Two of these form the sides of a robot's torso frame; each carries an arm's bearing housing and motor. Twenty-four a year, and one design should serve left and right. Origin: shoulder axis; x rearward, z up; mm.

- Cross bars, 20 square, end on the inner face at (±20, -260), (37, -230) and (±37, 56), each with an M5 thread. A 4 mm dowel stands beside each: 5.5 rearward, and 5.5 lower at the bottom two, 5.5 higher at the rest.
- The bearing housing has a 54 spigot and four M5 screws on a 68 circle, at 45 degrees.
- The motor's sliding plate lies outside, held by M4 screws at (±29, -76.5) and (±29, -110.5). The motor shaft at z = -82.5 passes inward. Screw heads beside it span 36 across, from 13 above to 35 below the shaft, and slide 3 either way.

The arm twists the housing with up to 18 N m about its axis, and bends it outward with 11 N m.

All neighbours meet this part on two parallel faces, so it can be a flat plate: laser-cut 5 mm 6061-T6, with the threads tapped in a jig. Every hole goes right through, so the same plate serves both sides.

The outward moment peaks across the spigot's hole. With the plate 94 mm wide there, 40 mm of metal remains. If one section took the whole outward moment, it would see 11,000 / (40 × 25/6) = 66 MPa, well under the alloy's yield. The twist puts 18 / (4 × 0.034) = 132 N sideways on each housing screw. Friction under the flange holds that: with 3,000 N of preload, which 5 mm of thread bears, and a coefficient of 0.15, each screw gives 450 N.

The spigot's hole is 54.2 mm. Dowel holes of 4.3 mm let the plate drop over all five bars at once. A 38 x 56 mm window clears the motor's shaft and screw heads over their whole slide. A second window, 46 x 74 mm, lies below it. The outline narrows toward the lower bars.

CAD program (FreeCAD, mm):

```python
"""Frame side."""

import math
import FreeCAD as App
import Part
from FreeCAD import Vector

Y = Vector(0, 1, 0)
CLEAR = {2.5: 2.9, 3: 3.4, 4: 4.5, 5: 5.5, 6: 6.6, 8: 9}
BAR = 20
WAIST = 960
HUB_TOP = 50
FRAME_T = 5
BAR_DOWEL = 5.5
BAR_DOWEL_HOLE = 4.3
NECK_BAR_Z, HUB_BAR_Z = 1336, WAIST + HUB_TOP + BAR / 2
TRAY_X = 47
TRAY_BAR = (TRAY_X - BAR / 2, 1050)
HUB_BARS = [(x, HUB_BAR_Z) for x in (-20, 20)]
NECK_BARS = [(s * TRAY_BAR[0], NECK_BAR_Z) for s in (-1, 1)]
SHOULDER = 1280
HOUSING_PCD = 68
HOUSING_SPIGOT = (54, 4)
BELT_CENTRES = 82.5
SLIDE_SCREWS = [(x, z) for x in (-29, 29) for z in (6, -28)]


def ring_of(d, count=4, start=45):
    """Points on a pitch circle."""
    return [(d / 2 * math.cos(a), d / 2 * math.sin(a)) for a in (math.radians(start + 360 * k / count) for k in range(count))]


def holes(points, way, d, depth):
    """Cylinders that start at the points and run along way."""
    return [Part.makeCylinder(d / 2, depth, Vector(*p), way) for p in points]


def outline(corners):
    """A face through corners in x and z; the third number rounds the corner."""
    points = [Vector(x, 0, z) for x, z, r in corners]
    arcs = []
    for i, (x, z, r) in enumerate(corners):
        corner = points[i]
        back = (points[i - 1] - corner).normalize()
        ahead = (points[(i + 1) % len(points)] - corner).normalize()
        half = back.getAngle(ahead) / 2
        reach = r / math.tan(half)
        middle = corner + (back + ahead).normalize() * (r / math.sin(half) - r)
        arcs.append((corner + back * reach, middle, corner + ahead * reach))
    edges = []
    for i, arc in enumerate(arcs):
        edges.append(Part.LineSegment(arcs[i - 1][2], arc[0]).toShape())
        edges.append(Part.Arc(*arc).toShape())
    return Part.Face(Part.Wire(edges))


def prism(corners, depth):
    """An outline in x and z, extruded along y."""
    return outline(corners).extrude(Y * depth)


def rounded_box(w, h, r, u=0, v=0):
    return [(u + a * w / 2, v + b * h / 2, r) for a, b in ((-1, -1), (1, -1), (1, 1), (-1, 1))]


FRAME_BARS = [*HUB_BARS, TRAY_BAR, *NECK_BARS]
FRAME_DOWELS = [(x + BAR_DOWEL, z + BAR_DOWEL * (-1 if (x, z) in HUB_BARS else 1)) for x, z in FRAME_BARS]
MOTOR_Z = SHOULDER - BELT_CENTRES


def make_frame_side():
    """Lies in x and z, from y = 0. Here z counts from the ground, so the shoulder axis is at z = 1280."""
    top, foot = NECK_BAR_Z + BAR / 2, HUB_BAR_Z - BAR / 2
    plate = prism([(-32, foot, 3), (32, foot, 3), (TRAY_X, 1035, 10), (TRAY_X, top, 3), (-TRAY_X, top, 3), (-TRAY_X, 1245, 20), (-38, 1160, 20)], FRAME_T)
    cuts = [
        prism(rounded_box(46, 74, 12, 6, 1108), FRAME_T),
        prism(rounded_box(38, 56, 4, 0, MOTOR_Z - 11), FRAME_T),  # for the motor's shaft and screw heads
    ]
    for points, d in ((FRAME_BARS, CLEAR[5]), (FRAME_DOWELS, BAR_DOWEL_HOLE), ([(0, SHOULDER)], HOUSING_SPIGOT[0] + 0.2),
                      ([(x, SHOULDER + z) for x, z in ring_of(HOUSING_PCD)], 5), ([(x, MOTOR_Z + z) for x, z in SLIDE_SCREWS], 4)):
        cuts += holes([(x, 0, z) for x, z in points], Y, d, FRAME_T)
    return plate.cut(cuts)


result = make_frame_side()
Part.show(result)
```
